A roller in a hand clamp's slider needs a hard running face inside an aluminium housing. Measured from the output shaft's axis and the housing's seam, the roller is 22 mm in diameter, fills z 10.2 to 20.2, touches the face at y -41 from x -45 to 31.5, and presses rearward with 13.3 kN at x 31.5; behind it the slider's bronze guide, up to z 17.3, follows the same face to the housing's base at x -126.5. The seat's wall is at y -52.6, its floor at z 20.5 (17.5 behind x -54), its end at x 43.1 with an R5 corner and R2 at the wall's foot; an M4 screw comes from the rear at x 17.5, z 15.5, the locked slider fills the room below z 10 up to x 4.5 and reaches y -41 ahead of that, and 3,000 are needed a year.

Line contact under 13.3 kN is about 2,200 MPa on the roller's 9 mm of flat width, so the face must be hard. I laser-cut the plate from 16MnCr5, mill it, case-harden it and grind it to 11.6 mm thick.

The aluminium behind is the softer partner. Ahead of x 7.5, clear of the locked slider, the plate grows a heel almost down to the seam. Its back there bears on about 29.5 x 18.1 mm, or 25 MPa on average; without the heel the same length would see 56 MPa. The heel's front stands back 1 mm, so that the slider's neck passes it.

A 6 mm bevel spans the seat's R5 corner and a 2.2 mm one the R2 at the wall's foot. Without them the plate would ride on the radii and not lie flat. The tail, 7.1 mm high, runs on to x -126 to carry the guide.

The part in FreeCAD (millimetres):

```python
"""Upper track plate."""

import math
import FreeCAD as App
import Part
from FreeCAD import Vector

DRILL_POINT = 118
TOP_X = 51.5
SLIDE_Y = -30
ROLLER_D = 21.96
GROOVE_Z = 20.5
GUIDE_GROOVE_Z = 17.5
TRACK_X = (-47, 43)
TRACK_W = 11.6
TRACK_T = 10.3
TRACK_R = 5
TRACK_GAP = 0.02
TRACK_TAIL_X, TRACK_CLEAR = -126, 0.2  # the tail guides the slider as far as the base, and stands clear of the groove's floor
TRACK_HEEL_X, TRACK_HEEL_BACK, TRACK_ROOT_R = 7.5, 1, 1  # a heel up to the seam, clear of the locked slider, spreads the roller's force on the wall
TRACK_FOOT_R = 2  # the radius at the foot of the wall that backs the track plate
TRACK_BEVEL, TRACK_EDGE = TRACK_R + 1, TRACK_FOOT_R + 0.2  # the plate's bevels span the seat's corner and that radius, so that its back lies flat
TRACK_Y = SLIDE_Y - ROLLER_D / 2 - TRACK_GAP
TRACK_BACK_Y = TRACK_Y - TRACK_W
TRACK_SCREW_X = 17.5
TRACK_SCREW_Z = 15.5
TRACK_THREAD = dict(d=4, depth=6.8, drill=3.3, drill_depth=8, mouth=4.6)


def outline(corners, plane=App.Placement()):
    """A face through (x, y, corner radius) points."""
    points = [plane.multVec(Vector(x, y, 0)) for x, y, r in corners]
    bends = []
    for i, p in enumerate(points):
        r = corners[i][2]
        if not r:
            bends.append((p, p, p))
            continue
        u = (points[i - 1] - p).normalize()
        v = (points[(i + 1) % len(points)] - p).normalize()
        half = u.getAngle(v) / 2
        reach = r / math.tan(half)
        middle = p + (u + v).normalize() * (r / math.sin(half) - r)
        bends.append((p + u * reach, middle, p + v * reach))
    edges = []
    for i, (start, middle, end) in enumerate(bends):
        if corners[i][2]:
            edges.append(Part.Arc(start, middle, end).toShape())
        edges.append(Part.LineSegment(end, bends[(i + 1) % len(bends)][0]).toShape())
    return Part.Face(Part.Wire(edges))


def rectangle(xs, ys, r=0, plane=App.Placement()):
    return outline([(xs[0], ys[0], r), (xs[1], ys[0], r), (xs[1], ys[1], r), (xs[0], ys[1], r)], plane)


def point_length(drill):
    return drill / 2 / math.tan(math.radians(DRILL_POINT / 2))


def blind(b):
    """The room of a blind hole, from z = 0 down."""
    down = Vector(0, 0, -1)
    bevel = (b["mouth"] - b["d"]) / 2
    mouth = Part.makeCone(b["mouth"] / 2, b["d"] / 2, bevel, Vector(0, 0, 0), down)
    thread = Part.makeCylinder(b["d"] / 2, b["depth"] - bevel, Vector(0, 0, -bevel), down)
    drill = Part.makeCylinder(b["drill"] / 2, b["drill_depth"] - b["depth"], Vector(0, 0, -b["depth"]), down)
    point = Part.makeCone(b["drill"] / 2, 0, point_length(b["drill"]), Vector(0, 0, -b["drill_depth"]), down)
    return mouth.multiFuse([thread, drill, point])


def facing(at, way):
    """A place at that point whose z points that way."""
    return App.Placement(Vector(*at), App.Rotation(Vector(0, 0, 1), Vector(*way)))


def across(y):
    """The plane of x and z at that y, looking to the rear."""
    return App.Placement(Vector(0, y, 0), App.Rotation(Vector(1, 0, 0), 90))


def along(x):
    """The plane of y and z at that x."""
    return App.Placement(Vector(x, 0, 0), App.Rotation(Vector(1, 1, 1), 120))


def track_outline():
    """The upper track plate seen from the rear: x along the slide, y from the seam."""
    inner, tail, r = GROOVE_Z - TRACK_T, GUIDE_GROOVE_Z - TRACK_CLEAR, TRACK_ROOT_R
    return outline([(TRACK_TAIL_X, inner, r), (TRACK_HEEL_X, inner, 2 * r), (TRACK_HEEL_X, TRACK_CLEAR, r), (TRACK_X[1], TRACK_CLEAR, r),
                    (TRACK_X[1], GROOVE_Z, TRACK_EDGE), (TRACK_X[0], GROOVE_Z, r), (TRACK_X[0], tail, 2 * r), (TRACK_TAIL_X, tail, r)],
                   across(TRACK_Y))


p = track_outline().extrude(Vector(0, -TRACK_W, 0))
# the heel stands back from the slider's neck
neck = rectangle((TRACK_Y - TRACK_HEEL_BACK, SLIDE_Y), (-TRACK_T, GROOVE_Z - TRACK_T), TRACK_ROOT_R / 2, along(0))
p = p.cut(neck.extrude(Vector(TOP_X, 0, 0)))
# bevels clear the corner of its seat and the radius at the wall's foot
x, y, z = TRACK_X[1], TRACK_BACK_Y, GROOVE_Z
corner = outline([(x, y, 0), (x, y + TRACK_BEVEL, 0), (x - TRACK_BEVEL, y, 0)])
p = p.cut(corner.extrude(Vector(0, 0, GROOVE_Z)))
foot = outline([(y, z, 0), (y + TRACK_EDGE, z, 0), (y, z - TRACK_EDGE, 0)], along(-TOP_X))
p = p.cut(foot.extrude(Vector(2 * TOP_X, 0, 0)))
hole = blind(TRACK_THREAD)
hole.Placement = facing((TRACK_SCREW_X, TRACK_BACK_Y, TRACK_SCREW_Z), (0, -1, 0))
p = p.cut(hole)

result = p.removeSplitter()
Part.show(result)
```
